Please draw the rear wall of a trailer box that holds batteries and an inverter. Heights are from the ground, widths from the centreline.

It closes the gap between two side walls whose inner faces are 249 mm out, from the bed at 128 to the box's top at 598. The top panel meets it between 592 and 598, and the aluminium floor panel, which lies on the steel bed, between 128 and 131. Outside hangs a socket box, which spans 248 mm to each side and heights 136 to 360, held by two M5 screws at height 250, 200 mm out; its leads enter through a 28 mm rubber sleeve on the centreline at 300. Its lamps reach up to 408.

The inverter needs cooling air: a bought filter fan and an outlet filter, each with a 152 mm square frame, a 124 mm square body with 2.5 mm corner radii and four M4 screws on a 136 mm square. Put them high up, away from spray. 40 a year.

This is a flat panel with holes, so it is laser-cut from 3 mm 5052-H32, which can be welded to its neighbours all round. It is 498 mm wide and 470 high, and fits between the side walls.

The two air units decide the layout. Their bodies get openings 125 mm square with 3 mm corner radii, which leaves 0.5 mm all round. I centre both at height 495: the frames then run from 419 to 571, 11 mm above the lamps and 21 mm below the top panel. Set 85 mm to each side, the frames stand 18 mm apart, with 45 mm of sheet between the openings, so the panel stays stiff there. Each has four 4.5 mm holes at the corners of its 136 mm square.

Below them are the 28 mm hole for the leads' sleeve and two 5.5 mm holes for the socket box. The box covers these, but rain that runs down the wall would creep in behind it, so it must be bedded on sealant all round.

The model, in CadQuery:

```python
"""Box rear."""

import cadquery as cq

CLEARANCE = {3: 3.4, 4: 4.5, 5: 5.5, 6: 6.6, 8: 9, 10: 11, 12: 13.5, 16: 17.5}
BOX_REAR = -362
BOX_Y = 252
BOX_Z = 128
BOX_TOP = 598
BOX_SKIN = 3
VENT_Y = 85
VENT_Z = 495
VENT_HOLE = 125

SIDES = (-1, 1)
VENTS = [(s * VENT_Y, VENT_Z) for s in SIDES]
VENT_SCREWS = [(y + u * 68, z + v * 68) for y, z in VENTS for u in SIDES for v in SIDES]
TAIL_WAY = (0, 300)  # for the charger's and the sockets' leads
TAIL_BOX_SCREWS = [(y, 250) for y in (-200, 200)]

vent_cuts = (
    cq.Workplane("YZ", origin=(BOX_REAR, 0, 0))
    .pushPoints(VENTS)
    .rect(VENT_HOLE, VENT_HOLE)
    .extrude(BOX_SKIN)
    .edges("|X")
    .fillet(3)
)

panel = (
    cq.Workplane("YZ", origin=(BOX_REAR, 0, 0))
    .pushPoints([(0, (BOX_Z + BOX_TOP) / 2)])
    .rect(2 * (BOX_Y - BOX_SKIN), BOX_TOP - BOX_Z)
    .extrude(BOX_SKIN)
    .pushPoints(TAIL_BOX_SCREWS)
    .circle(CLEARANCE[5] / 2)
    .cutThruAll()
    .pushPoints([TAIL_WAY])
    .circle(28 / 2)
    .cutThruAll()
    .cut(vent_cuts)
    .pushPoints(VENT_SCREWS)
    .circle(CLEARANCE[4] / 2)
    .cutThruAll()
)

result = panel
```
